Folding arm for one rotor of a 369 g camera drone. x runs along the arm from its pivot, z up from the ground, in mm.
- It turns 130° on a 4 mm post, between a shim at z 16.8 and a jaw at z 23.3.
- A fixed collar of 10.05 dips to z 21.9, with an 8.2 skirt down to z 19.35. Inside, a cam 8 across presses down with 18 to 23 N. Its two lobes, 0.7 high, must find a notch 9° beyond each end stop.
- Motor axis at (98.2, -5): foot 15 across at z 17, three M1.6 screws on a 10 circle, bell 18.4 across from z 20. Blades sweep from z 28.5.
- A foot's disc, 15.7 across, closes the motor's seat from below at z 10.
- Three 0.8 mm wires run from motor to hub, laid in from below and then covered.
- Loads: 10 N upward at (101.3, -10.4) in a landing, 1.6 N thrust.
- 60,000 a year.

The landing governs: 10 N acts 101 mm from the pivot, while the jaws leave only 6.5 mm of height for the root. PC-ABS is chosen for its toughness, and moulding forms the channel, the hub and the motor's seat in one piece.

The arm is an upturned channel, 11 mm wide with 1.5 mm walls, open below for the wires. Towards the hub it gets shallow, 6.3 mm high, so the side walls grow to 3.7 mm. At x 13 the moment is 10 x 88 = 880 N mm. On a section of about 180 mm⁴ that gives some 16 MPa, well within the material.

The hub has a 2.3 mm floor with the two pairs of notches moulded in, and a pocket of 10.2 mm that runs on the collar. One side of the pocket is open for the wires. Over another stretch, where no wires run, its wall is thickened to bear on the skirt.

The motor stands 2.5 mm deep in a round seat, which centres its foot. The roof peaks at z 27.0, clear of the blades.

CAD program (CadQuery, mm):

```python
"""Rear arm right."""

import math
import cadquery as cq

REAR_OPEN, REAR_FOLD = 40, -130
REAR_REACH, REAR_OFFSET = 98.2, 5  # pivot to rotor, along and across the arm
REAR_BELL = 28.5  # height of the motors' tops
WALL, THIN, DRAFT, PLAY, LEAD_IN = 1.5, 1.2, 1, 0.1, 0.3
SMALL_PILOT = 1.1
SMALL_HOLE = 1.7
SMALL_WELL = 3.1
SMALL_BOSS = 3.3
MOTOR_HOLE = 1.9
BELLY_Z = 14
HUB_R, POCKET_R, HUB_FLOOR, POST_D, COLLAR_DEPTH = 6.3, 5.1, 2.3, 4, 1.2
SKIRT_D = 8.2
SHIM_T = 0.5
JAW_T = 2.3
CAM_KEY_R = 4
LOBE_H = 0.7
LOBE_TIP = 3
LOBE_RAMP = 21
NOTCH_PAST = 9  # each notch lies so far beyond its stop: the cam stays on the ramp and presses the arm home
REAR_JAW = BELLY_Z + JAW_T  # the lower jaw's upper face
ARM_W, SEAT_D, SEAT_DEPTH, SEAT_BLEND, BELL_GAP = 11, 18.4, 2.5, 4, 0.5
BELL_H = 8.5
BASE_D = 15
MOTOR_PCD = 10
SHELF_SCREW, ROOT_L = 12.4, 10.4  # from the rotor's axis; from the pivot to where the wire channel begins
SLOT_ROOF = 1.3
ROOT_TOP, BOTTOM, SEAT_BOTTOM = 23.1, 13.9, 10
ROOF, RAMP, KINK, ROOT_WALL = (27, 23.5), (21, 29), (25, 31), 3.7
GAP, WAY, LEG, LEAD = (100, 250), 25, 60, 180
ROOT = [(3.6, -4.6), (8.5, -1.8), (13, REAR_OFFSET - ARM_W / 2), (13, REAR_OFFSET + ARM_W / 2), (-1.6, 5.6)]

# Heights of the root's underside, the shelf beside the motor, and the deck that the motor stands on
LOW = REAR_JAW + SHIM_T
SHELF = REAR_BELL - BELL_H - BELL_GAP
DECK = SHELF - SEAT_DEPTH
ROTOR = (REAR_REACH, REAR_OFFSET)


def lean(height, angle=DRAFT):
    return abs(height) * math.tan(math.radians(angle))


def polar(r, angle, centre=(0, 0)):
    return centre[0] + r * math.cos(math.radians(angle)), centre[1] + r * math.sin(math.radians(angle))


def turned(points, angle):
    return [polar(math.hypot(x, y), angle + math.degrees(math.atan2(y, x))) for x, y in points]


def rect(x0, x1, y0, y1):
    return [(x0, y0), (x1, y0), (x1, y1), (x0, y1)]


def inset(points, d):
    """The polygon with each side moved inward by d."""
    ring = [cq.Vector(x, y, 0) for x, y in points]
    way = math.copysign(1, sum(a.cross(b).z for a, b in zip(ring, ring[1:] + ring[:1])))
    out = []
    for before, p, after in zip(ring[-1:] + ring[:-1], ring, ring[1:] + ring[:1]):
        m, n = (cq.Vector(0, 0, way).cross(e).normalized() for e in (p - before, after - p))
        out.append((p + (m + n) * (d / (1 + m.dot(n)))).toTuple()[:2])
    return out


def outline(points, z):
    return cq.Wire.makePolygon([cq.Vector(x, y, z) for x, y in points], close=True)


def block(points, z0, z1, draft=DRAFT):
    """A prism that has this outline at z0 and narrows toward z1 by the draft."""
    return cq.Solid.makeLoft([outline(points, z0), outline(inset(points, lean(z1 - z0, draft)), z1)], True)


def peg(at, d, z0, z1, draft=DRAFT):
    """A round that has this diameter at z0 and narrows toward z1 by the draft."""
    return cq.Solid.makeCone(d / 2, d / 2 - lean(z1 - z0, draft), z1 - z0, cq.Vector(*at, z0), cq.Vector(0, 0, 1))


def lead_in(at, d, z):
    """The chamfer of a bore whose mouth lies at z and faces up."""
    return peg(at, d - 2 * PLAY, z - LEAD_IN - PLAY, z + PLAY, -45)


def level(z):
    return cq.Workplane("XY", origin=(0, 0, z))


def bore(points, d, z0, z1):
    return level(z0).pushPoints(points).circle(d / 2).extrude(z1 - z0)


def side_cut(points):
    return cq.Workplane("XZ").polyline(points).close().extrude(30, both=True)


def cut_roof(body, wall=0):
    """Cuts off the arm's top: root, ramp, sloping roof and shelf."""
    (near, far), (start, end) = ROOF, RAMP
    top = max(near, far) + 0.2
    profile = [
        (-20, ROOT_TOP),
        (start + wall / 4, ROOT_TOP),
        (end + wall / 4, top),
        (REAR_REACH - 19 - wall / 2, top),
        (REAR_REACH - 15.6 - wall / 2, SHELF),
        (REAR_REACH + 20, SHELF),
        (REAR_REACH + 20, 80),
        (-20, 80),
    ]
    slope = (far - near) / ARM_W
    roof = [
        (REAR_OFFSET - 6, near - slope / 2),
        (REAR_OFFSET + 6, far + slope / 2),
        (REAR_OFFSET + 6, 80),
        (REAR_OFFSET - 6, 80),
    ]
    sloping = (
        cq.Workplane("YZ", origin=(start, 0, 0))
        .polyline([(y, z - wall) for y, z in roof])
        .close()
        .extrude(REAR_REACH - 15 - start)
    )
    return body.cut(side_cut([(x, z - wall) for x, z in profile])).cut(sloping)


def drafted(points, z0, z1):
    """A prism whose outline holds at the root's underside."""
    return cq.Workplane(obj=block(inset(points, -lean(LOW - z0)), z0, z1))


def lobes(z, start, reach):
    """The cam's two lobes under the level z, along y. Their ramps run out from the axis, so that they bear along their length."""
    tip, foot = (math.tan(math.radians(angle)) for angle in (LOBE_TIP, LOBE_TIP + LOBE_RAMP))
    corners = [(-foot, z), (-tip, z - LOBE_H), (tip, z - LOBE_H), (foot, z), (foot, z + 0.3), (-foot, z + 0.3)]
    return [
        cq.Solid.makeLoft(
            [
                cq.Wire.makePolygon([cq.Vector(y * slant, y, height) for slant, height in corners], close=True)
                for y in (s * start, s * reach)
            ],
            True,
        )
        for s in (1, -1)
    ]


arm_plan = [
    *ROOT[:3],
    (REAR_REACH, REAR_OFFSET - ARM_W / 2),
    (REAR_REACH, REAR_OFFSET + ARM_W / 2),
    *ROOT[3:],
]

# The arm's lower edge in side view
underside = [
    (-20, LOW),
    (KINK[0], LOW),
    (KINK[1], BOTTOM),
    (REAR_REACH - 20, BOTTOM),
    (REAR_REACH - 15.5, SEAT_BOTTOM),
    (REAR_REACH + 20, SEAT_BOTTOM),
]

# It flares where the wires turn into the hub's pocket
slot = [(POCKET_R - 0.7, -1.7), (ROOT_L + 2, -1.7), (ROOT_L + 2, 1.7), (6.2, 1.7), (3.6, 3), (3.6, 0)]
wire_slot = block(turned(slot, WAY), LOW - 1, ROOT_TOP - SLOT_ROOF)

motor_screws = [polar(MOTOR_PCD / 2, LEG + 60 + 120 * k, ROTOR) for k in range(3)]
# Where the motor's wires go down through the deck: between two of its screws, toward the root
lead_hole = polar(5.4, LEAD, ROTOR)
outer, inner = (REAR_REACH - SHELF_SCREW, REAR_OFFSET), (KINK[1] + 6, REAR_OFFSET)

channel = cut_roof(drafted(inset(arm_plan, WALL), SEAT_BOTTOM - 1, 28), WALL)
channel = channel.cut(peg(ROTOR, SEAT_D - 0.4, DECK - WALL, 60, -DRAFT))
(deepens, deep), half = KINK, ARM_W / 2 - ROOT_WALL
wall_plan = [(0, half), (deepens, half), (deep, ARM_W / 2 - WALL + 0.3), (deep, ARM_W), (0, ARM_W)]
walls = [[(x, REAR_OFFSET + s * y) for x, y in wall_plan] for s in (1, -1)]
for points in (rect(-10, ROOT_L, -15, 15), *walls):
    channel = channel.cut(block(points, BOTTOM - 0.1, 60, -0.6))
channel = channel.union(peg(ROTOR, SEAT_D - 2 * THIN, SEAT_BOTTOM - 1, DECK - WALL)).union(wire_slot)

part = (
    drafted(arm_plan, SEAT_BOTTOM - 1, max(ROOF) + 1)
    .union(peg((0, 0), 2 * HUB_R, LOW, ROOT_TOP))
    .union(peg(ROTOR, SEAT_D + 0.2, SEAT_BOTTOM, SHELF))
)
part = cut_roof(part).cut(side_cut([*underside, (REAR_REACH + 20, 0), (-20, 0)]))
part = (
    part.edges()
    .filter(
        lambda e: e.BoundingBox().zlen > 5
        and 6 < REAR_REACH - e.Center().x < 9
        and abs(e.Center().y - REAR_OFFSET) > 4
    )
    .fillet(SEAT_BLEND)
)
part = part.cut(channel)

# The hub: a pocket for cam and spring, open toward the body for the wires, with a notch for each end of the swing
floor, (start, end) = LOW + HUB_FLOOR, GAP
opening = [polar(3, end), polar(3, start), *(polar(9, start + (end - start) * k / 4) for k in range(5))]
part = (
    part.cut(peg((0, 0), 2 * POCKET_R - 0.1, floor, ROOT_TOP + 1, -0.6))
    .cut(lead_in((0, 0), 2 * POCKET_R, ROOT_TOP))
    .cut(bore([(0, 0)], POST_D + 2 * PLAY, LOW - 1, floor))
    .cut(lead_in((0, 0), POST_D + 2 * PLAY, floor))
    .cut(block(opening, floor, ROOT_TOP + 1, -DRAFT))
)

# Where no wires run, the pocket's wall is thicker under the collar
top = ROOT_TOP - COLLAR_DEPTH - 0.3
sector = [(0, 0), *(polar(9, end + (328 - end) * k / 4) for k in range(5))]
part = part.union(
    bore([(0, 0)], 2 * POCKET_R + 1, floor - 0.5, top)
    .intersect(block(sector, floor - 0.5, top))
    .cut(peg((0, 0), SKIRT_D + 2 * PLAY, floor - 0.5, top, -0.6))
)

past = math.copysign(NOTCH_PAST, REAR_FOLD)
# a notch may run out into the wires' slot
free = bore([(0, 0)], 2 * CAM_KEY_R + PLAY, LOW, top).union(
    level(LOW).polyline(turned(rect(0, 9, -2.2, 2.2), WAY)).close().extrude(top - LOW)
)
for angle in (REAR_OPEN - past, REAR_OPEN + REAR_FOLD + past):
    for lobe in lobes(floor, POST_D / 2 - 0.5, POCKET_R - 0.4):
        part = part.cut(cq.Workplane(obj=lobe).rotate((0, 0, 0), (0, 0, 1), -angle).intersect(free))

# The motor's seat
part = (
    part.cut(peg(ROTOR, BASE_D + 0.3, DECK, SHELF + 1, -DRAFT))
    .cut(lead_in(ROTOR, BASE_D + 0.3, SHELF))
    .cut(bore([ROTOR], 3, DECK - 2, DECK + 1))
    .cut(bore([lead_hole], 3.6, DECK - 2, DECK + 1))
    .cut(bore(motor_screws, MOTOR_HOLE, DECK - 2, DECK + 1))
)

# The wire cover's screws: one sunk into the shelf, one from below
part = (
    part.union(peg(outer, SMALL_WELL + 1.9, SHELF - 2.5, SHELF - 0.5, -DRAFT))
    .union(peg(inner, SMALL_BOSS, BOTTOM + 2.4, sum(ROOF) / 2 - 0.7, -DRAFT))
    .cut(bore([outer], SMALL_WELL, SHELF - 1.5, SHELF + 1))
    .cut(bore([outer], SMALL_HOLE, SHELF - 3, SHELF))
    .cut(bore([inner], SMALL_PILOT, BOTTOM, BOTTOM + 6.2))
)

result = part.mirror("XZ")
```
